This toothed piece turns a robot's head up and down, 15 degrees each way from level. It is fixed to the head's side plate and driven by a pinion below.

- Pinion: 24 teeth, module 1.5, 20 degrees, 54 mm from the head's axis. Its teeth lie 6 to 17 mm from the plate's inner face. Play in the seats of its servo, the bearing housing and the pinion itself can bring the two axes up to 0.3 nearer.
- A 12 mm pivot on the head's axis passes through the piece.
- A fixed bearing housing, 30 across, ends 16 from the plate.
- The plate is 2 thick, with two 3.4 holes 17 either side of the axis, on a line square to the direction of the pinion.
- Stall torque at the pinion: 2 N m.
- Dry and indoors; quiet running matters. 20 a year.

The centre distance and the pinion fix a pitch radius of 54 - 18 = 36, or 48 teeth on a full circle. The head turns only 30 degrees, which is four tooth pitches. Nine teeth cover this and leave two spare on each side at the ends of the nod.

At stall the teeth carry 2 / 0.018 = 111 N. Over the 9 mm that engage, this bends a tooth to roughly 20 MPa, under half of what PETG bears. So I print the piece in PETG, flat and solid; the teeth then bend along the layers, and plastic on plastic runs quietly.

It is 15 thick: enough to reach well into the pinion, with 1 mm left before the bearing housing.

A 12.2 bore centres it on the pivot to within 0.1. With the play in the other seats, the gears can come 0.4 nearer. The flanks allow 0.55, but teeth of standard height would clear the roots by only 0.375, and could bottom by 0.025. So the tips stand at 37.4 radius instead of 37.5, and the roots at 34 instead of 34.125; at least 0.075 then stays free, and the mesh needs no setting. Two 2.9 thread-forming screws come through the plate into 2.3 holes in a hub of 24 radius.

CAD program (CadQuery, mm):

```python
"""Gear segment. Teeth toward +x."""

import math
import cadquery as cq

PIVOT_D = 12
GEAR_MODULE = 1.5
SEGMENT_TEETH = 48
SEGMENT_COUNT = 9
BACKLASH = 0.4
TOOTH_TIP, TOOTH_ROOT = 1.4, 2  # outside and inside the pitch radius; the standard 1.5 and 1.875 could bottom in the pinion
SEGMENT_W = 15
SEGMENT_SCREW_Y = 17
PILOT_PLAY = 0.2  # servo, housing, pinion and segment each sit in a pilot; together they bring the gears up to 0.4 nearer. The flanks bind at 0.55, and the tips meet the roots at 0.475
PILOT_29 = 2.3
SIDES = (-1, 1)


def sin(angle):
    return math.sin(math.radians(angle))


def cos(angle):
    return math.cos(math.radians(angle))


def gear_outline(teeth, count, hub_r):
    """Involute teeth of 20 degrees, centred on +x and closed over a hub."""
    pitch_r = GEAR_MODULE * teeth / 2
    base_r, root_r, tip_r = pitch_r * cos(20), pitch_r - TOOTH_ROOT, pitch_r + TOOTH_TIP
    involute = lambda r: math.degrees(math.tan(a := math.acos(min(base_r / r, 1))) - a)
    half = lambda r: 90 / teeth - math.degrees(BACKLASH / 4 / pitch_r) + involute(pitch_r) - involute(r)
    polar = lambda r, angle: (r * cos(angle), r * sin(angle))
    middles = [(k - (count - 1) / 2) * 360 / teeth for k in range(count)]
    gear = cq.Workplane("XY").moveTo(0, -hub_r)
    for middle in middles:
        gear = (
            gear.lineTo(*polar(root_r, middle - half(root_r)))
            .threePointArc(polar(pitch_r, middle - half(pitch_r)), polar(tip_r, middle - half(tip_r)))
            .lineTo(*polar(tip_r, middle + half(tip_r)))
            .threePointArc(polar(pitch_r, middle + half(pitch_r)), polar(root_r, middle + half(root_r)))
        )
    return gear.lineTo(0, hub_r).close()


SEGMENT_HOLES = [(0, s * SEGMENT_SCREW_Y) for s in SIDES]

segment = (
    gear_outline(SEGMENT_TEETH, SEGMENT_COUNT, 20)
    .extrude(SEGMENT_W)
    .union(cq.Workplane("XY").circle(24).extrude(SEGMENT_W))
    .faces(">Z")
    .workplane(origin=(0, 0, 0))
    .hole(PIVOT_D + PILOT_PLAY)
    .pushPoints(SEGMENT_HOLES)
    .hole(PILOT_29)
)

result = segment
```
